- Earths a coil's steel shell through the third contact of an EN 175301-803 form A plug.
- Datum: the top of the moulded resin base and the plug's centre. The contact is 6.3 x 0.8 mm, stands 11 mm out and has its middle 9 mm from the centre.
- It passes a circuit board that lies 4.2 to 5 mm below the datum, and is soldered to it.
- It must also be soldered to the flat side of a window in the shell, 5.9 mm from the centre. That face runs from 10.8 to 12.9 mm below the datum.
- A plastic holder reaches 4.35 mm out from the centre; stay clear of it.
- The plug's pull must not reach the solder.
- 20,000 a year.

One strip can reach from plug to shell, which saves a wire and a joint. It is blanked from 0.8 mm brass, cranked in a progressive die and tinned.

The contact's middle is at 9 mm and the window's side at 5.9 mm. With half the thickness taken off, the tail's middle lies at 5.5 mm, so the crank is 3.5 mm. It sits 7 mm below the datum, under the board, so the board drops over the straight upper part. The bends have an inner radius of 0.8 mm, one thickness, which brass takes without cracking.

The tail ends 12.5 mm down and lies flat on the steel for about 1.7 mm over its full width, enough for a solder joint. It clears the holder by 0.75 mm.

A 2 mm hole just under the surface fills with resin and takes the pull of the plug. The tip's corners are bevelled by 1 mm.

CAD program (CadQuery, mm):

```python
"""Earth blade. Its cranked tail is soldered to the side of the shell's window.

Origin: the contact's middle at the top of the resin base, z up. The plug's centre is at x = -9.
"""

import cadquery as cq
from cadquery.selectors import NearestToPointSelector as Near

WINDOW_W = 11.8
BLADE_W, BLADE_T, BLADE_H, BLADE_R, BLADE_TIP, KEY_D, KEY_AT = 6.3, 0.8, 11, 9, 1, 2, 2.5
CRANK, CRANK_AT, BEND_R = BLADE_R + (BLADE_T - WINDOW_W) / 2, 7, 0.8
EARTH_TAIL = 12.5

t = BLADE_T / 2
blade = (
    cq.Workplane("XZ")
    .polyline([
        (t, BLADE_H),
        (t, -CRANK_AT - t),
        (-CRANK + t, -CRANK_AT - t),
        (-CRANK + t, -EARTH_TAIL),
        (-CRANK - t, -EARTH_TAIL),
        (-CRANK - t, -CRANK_AT + t),
        (-t, -CRANK_AT + t),
        (-t, BLADE_H),
    ])
    .close()
    .extrude(BLADE_W / 2, both=True)
)
# inside, then outside of the two bends
blade = blade.edges(
    Near((-t, 0, -CRANK_AT + t)) + Near((-CRANK + t, 0, -CRANK_AT - t))
).fillet(BEND_R)
blade = blade.edges(
    Near((t, 0, -CRANK_AT - t)) + Near((-CRANK - t, 0, -CRANK_AT + t))
).fillet(BEND_R + BLADE_T)
blade = blade.faces(">Z").edges("|X").chamfer(BLADE_TIP)
blade = blade.cut(  # keys it in the resin
    cq.Workplane("YZ", origin=(0, 0, -KEY_AT)).circle(KEY_D / 2).extrude(BLADE_T, both=True)
)

result = blade
```
